Three silver plates cover the front of a humanoid's belly like armour. This is the lowest. Heights are from the floor, widths from the robot's middle.

- It lies on the belly's shell, which is gently curved: 228 to 234 mm wide, and 84 to 85 mm in front of the spine's axis here.
- The shell has two round pockets in the middle, at 990 and 1,025 mm, 7.7 mm wide and 6.5 mm deep. Behind each, a 2.5 mm floor with a 3.5 mm hole can be reached from inside the shell.
- The next plate's lower edge is level at 1,045 mm as far as 32 mm to each side, then rises to 1,057 mm at 62 mm. Leave an even gap of 3 to 4 mm.
- The pelvis shell ends at 965.5 mm.
- On each side a side plate, 4 mm thick, lies on the belly. Its inner edge starts 32 mm out at 968 mm, and rises by way of 52 mm out at 1,000 mm to 65 mm out at 1,052 mm. Its lower edge falls slightly outward, to 967.8 mm at 50 mm out. Stay clear of both.
- Stand no more than 12 mm off the belly.
- Nothing may show from in front that holds it on.
- Load: knocks and leaning hands. Five a year.

Because no fixing may show, the plate has two studs on its back, 7 mm thick and 6.5 mm long, that fill the shell's pockets. Each has a 2.3 mm pilot hole for a tapping screw from inside the shell. Two studs also keep the plate from turning, and 0.7 mm of room in the pockets takes up what sintered pieces differ by.

The back follows the belly's curve 0.3 mm off it, so the plate doesn't rock on a high spot. The front has a flat crown that widens upward, with sides that fall back. This makes the plate about 5 to 9 mm thick in the middle and thinner at its sides. It is solid, so leaning hands don't bend it.

The upper edge follows the next plate with a 3.5 mm gap. The sides stay at least 6 mm from the side plates. Below, a strip 1.5 mm high marks the waist and stays 0.6 mm clear of the pelvis. It ends 30 mm out, 2 mm short of the side plates. A strip that reached 50 mm out would pass only 0.2 mm under them; the room in the pockets lets the plate sit 0.3 mm higher, so they could touch. PA12 is sintered, sanded and painted silver, as five a year don't justify a mould.

CAD program (FreeCAD, mm):

```python
"""Lower abdomen plate."""

import math
import FreeCAD as App
import Part
from FreeCAD import Vector

Y = Vector(0, 1, 0)


def sin(degrees):
    return math.sin(math.radians(degrees))


def cos(degrees):
    return math.cos(math.radians(degrees))


def symmetric(half):
    return half + [(-p[0], *p[1:]) for p in half[::-1] if p[0]]


WALL = 2.5
PILOT = 2.3
TORSO = [(966, 117, -85, 78, 3.4), (1010, 114, -84, 78, 3.4), (1070, 117, -85, 80, 3.4), (1130, 128, -89, 84, 3.4), (1190, 146, -93, 90, 3.4),
         (1240, 162, -92, 94, 3.4), (1290, 170, -84, 94, 3.4), (1318, 167, -75, 88, 3.3), (1335, 157, -66, 79, 3.2), (1344, 143, -58, 68, 3.2)]
ABDOMEN = symmetric([(25, 968), (45, 1005), (56, 1053)])
ABDOMEN_LINE = symmetric([(62, 1055), (32, 1043)])
ABDOMEN_CROWN = [(960, -90, 14), (1045, -94, 31), (1130, -101, 38)]  # z, front, half width of the flat
WAIST_STRIP, WAIST_Z = symmetric([(0, -95), (30, -91.4), (30, -70)]), (966.1, 967.6)  # it ends 2 short of the side plates
ABDOMEN_STUDS = [(0, 990), (0, 1025)]
STUD_D = 7
STUD_L = 6.5


def rod(at, way, d, length):
    """A cylinder that begins at a point."""
    return Part.makeCylinder(d / 2, length, at, way)


def prism(points, way):
    return Part.Face(Part.makePolygon(points + points[:1])).extrude(way)


def front_prism(outline, start, end):
    """An outline as seen from in front: (x, z), depth toward the viewer."""
    return prism([Vector(u, -start, v) for u, v in outline], Y * (start - end))


def between(rows, keys, key):
    """The row at `key`, on curves that pass through the given rows and never overshoot them."""
    rates = [[(v - u) / (k1 - k0) for u, v in zip(a, b)] for a, b, k0, k1 in zip(rows, rows[1:], keys, keys[1:])]
    slopes = [rates[0], *([2 * p * q / (p + q) if p * q > 0 else 0 for p, q in zip(a, b)] for a, b in zip(rates, rates[1:])), rates[-1]]
    k = min(max(sum(1 for other in keys if other <= key) - 1, 0), len(rows) - 2)
    h = keys[k + 1] - keys[k]
    t = (key - keys[k]) / h
    return [(1 + 2 * t) * (1 - t) ** 2 * a + t * (1 - t) ** 2 * h * p + t * t * (3 - 2 * t) * b + t * t * (t - 1) * h * q
            for a, b, p, q in zip(rows[k], rows[k + 1], slopes[k], slopes[k + 1])]


def row_at(rows, z):
    return between(rows, [r[0] for r in rows], z)


def on_row(row, angle):
    """The point of a row (z, half width, front, back, fullness) at an angle from the front toward +x."""
    z, half, front, back, n = row
    reach = (abs(sin(angle)) ** n + abs(cos(angle)) ** n) ** (-1 / n)
    return Vector(half * reach * sin(angle), (front + back) / 2 - (back - front) / 2 * reach * cos(angle), z)


def skin_y(rows, x, z):
    """Where the front of a body lies."""
    _, half, front, back, n = row_at(rows, z)
    return (front + back) / 2 - (back - front) / 2 * (1 - abs(x / half) ** n) ** (1 / n)


def closed(points):
    curve = Part.BSplineCurve()
    curve.interpolate(Points=points, PeriodicFlag=True, Parameters=[float(k) for k in range(len(points) + 1)])
    return Part.Wire([curve.toShape()])


def spread(rows, grow, count):
    """Rows at even steps along the surface, moved out by `grow`."""
    keys = [0]
    for a, b in zip(rows, rows[1:]):
        keys.append(keys[-1] + math.hypot(b[0] - a[0], max(abs(v - u) for u, v in zip(a[1:4], b[1:4]))))
    even = [between(rows, keys, keys[-1] * k / (count - 1)) for k in range(count)]
    out = []
    for a, row, b in zip(even[:1] + even, even, even[1:] + even[-1:]):
        by = [grow * min(math.hypot(1, (b[i] - a[i]) / (b[0] - a[0])), 3) for i in (1, 2, 3)]
        out.append([row[0], row[1] + by[0], row[2] - by[1], row[3] + by[2], row[4]])
    return out


def hull(rows, grow, count):
    """A smooth upright body through rows."""
    wires = [closed([on_row(row, 173 + 15 * k) for k in range(24)]) for row in spread(rows, grow, count)]
    return Part.makeLoft(wires, True, False, False, 8)


def faceted(levels):
    """A body with creases, through outlines given as (height, corners)."""
    wires = [Part.makePolygon([Vector(u, v, w) for u, v in corners + corners[:1]]) for w, corners in levels]
    return Part.makeLoft(wires, True, True)


# The plate ends at the lower edge of a 3.5 wide groove
crown = faceted([(z, symmetric([(flat, y), (flat + 45, y + 11), (flat + 45, -60)])) for z, y, flat in ABDOMEN_CROWN])
below_groove = [(u, v - 3.5 / 2) for u, v in ABDOMEN_LINE] + [(-62, 950), (62, 950)]
plate = crown.common(front_prism(ABDOMEN, 50, 120)).common(front_prism(below_groove, 40, 130))

# Waist strip, with its front corners rounded, and the block that joins it to the plate
strip = prism([Vector(u, v, WAIST_Z[0]) for u, v in WAIST_STRIP], Vector(0, 0, WAIST_Z[1] - WAIST_Z[0]))
corners = [e for e in strip.Edges
           if e.BoundBox.ZLength > 1
           and abs(abs(e.CenterOfMass.x) - 30) < 0.01
           and abs(e.CenterOfMass.y + 91.4) < 0.01]
strip = strip.makeFillet(2, corners)
block = Part.makeBox(40, 18, ABDOMEN[0][1] + 1 - WAIST_Z[0], Vector(-20, -88, WAIST_Z[0]))
plate = plate.fuse([strip, block]).removeSplitter()

# The studs behind the plate; they stand in pockets of the shell that carries it
studs = [rod(Vector(x, skin_y(TORSO, x, z) + STUD_L, z), -Y, STUD_D, 30) for x, z in ABDOMEN_STUDS]
plate = plate.cut(hull(TORSO, 0.3, 20).cut(studs))

# Pilot holes
pilots = [rod(Vector(x, skin_y(TORSO, x, z) + STUD_L + WALL, z), -Y, PILOT, 10.2) for x, z in ABDOMEN_STUDS]
plate = plate.cut(pilots)

result = max(plate.Solids, key=lambda solid: solid.Volume)
Part.show(result)
```
